- Holds a small camera by its back, above a window in a drone's sensor box. The same part should serve both of the box's cameras.
- Cameras: 21 and 24 mm square, up to 38 g. Both have M2 threads in the back at (−8, −8) and (8, 8) mm from the lens axis.
- Each camera's cable socket stands out from the middle of its back, 8.2 × 5.6 mm, and must stay reachable.
- Support: two posts, 9 mm across, 18 mm to each side of the lens axis. Their ends are level with the camera's back, and the camera hangs between them.
- Load: 0.9 N at the aircraft's peak acceleration of 24 m/s².
- Dry inside the box, −20 to 45 °C.
- Yearly need: 100.

Post ends and camera back lie in one plane, so a flat strip joins them and no bends are needed. A 2 mm sheet of 6061-T6 is far stronger than 0.9 N asks, and a laser cuts the outline and all holes in one go.

The strip is 46 × 24 mm. Its length leaves 5 mm from each post screw's centre to the end, and its width matches the larger camera. Two 3.4 mm holes take the M3 post screws. Two 2.4 mm holes on a diagonal take the M2 camera screws.

A 10 × 7.5 mm opening in the middle lets the cable socket through with about 0.9 mm on every side, so the camera can be plugged in after it is mounted. About 4 mm of metal remains between the opening and the camera's screw holes.

Both cameras share the screw pattern, so one bracket serves for both.

The model, in CadQuery:

```python
"""Camera bracket."""

import cadquery as cq

SHEET = 2                                    # thickness
CLEAR = {2: 2.4, 3: 3.4, 4: 4.5}             # clearance holes
CAMERA_POST = 18
CAMERA_SCREWS = [(-8, -8), (8, 8)]


bracket = (
    cq.Workplane("XY")
    .rect(2 * CAMERA_POST + 10, 24)
    .extrude(SHEET)
    .edges("|Z")
    .fillet(4)
)
window = cq.Workplane("XY").rect(10, 7.5).extrude(SHEET).edges("|Z").fillet(1)

bracket = (
    bracket.cut(window)
    .cut(cq.Workplane("XY").pushPoints(CAMERA_SCREWS).circle(CLEAR[2] / 2).extrude(SHEET))
    .cut(
        cq.Workplane("XY")
        .pushPoints([(-CAMERA_POST, 0), (CAMERA_POST, 0)])
        .circle(CLEAR[3] / 2)
        .extrude(SHEET)
    )
)

result = bracket
```
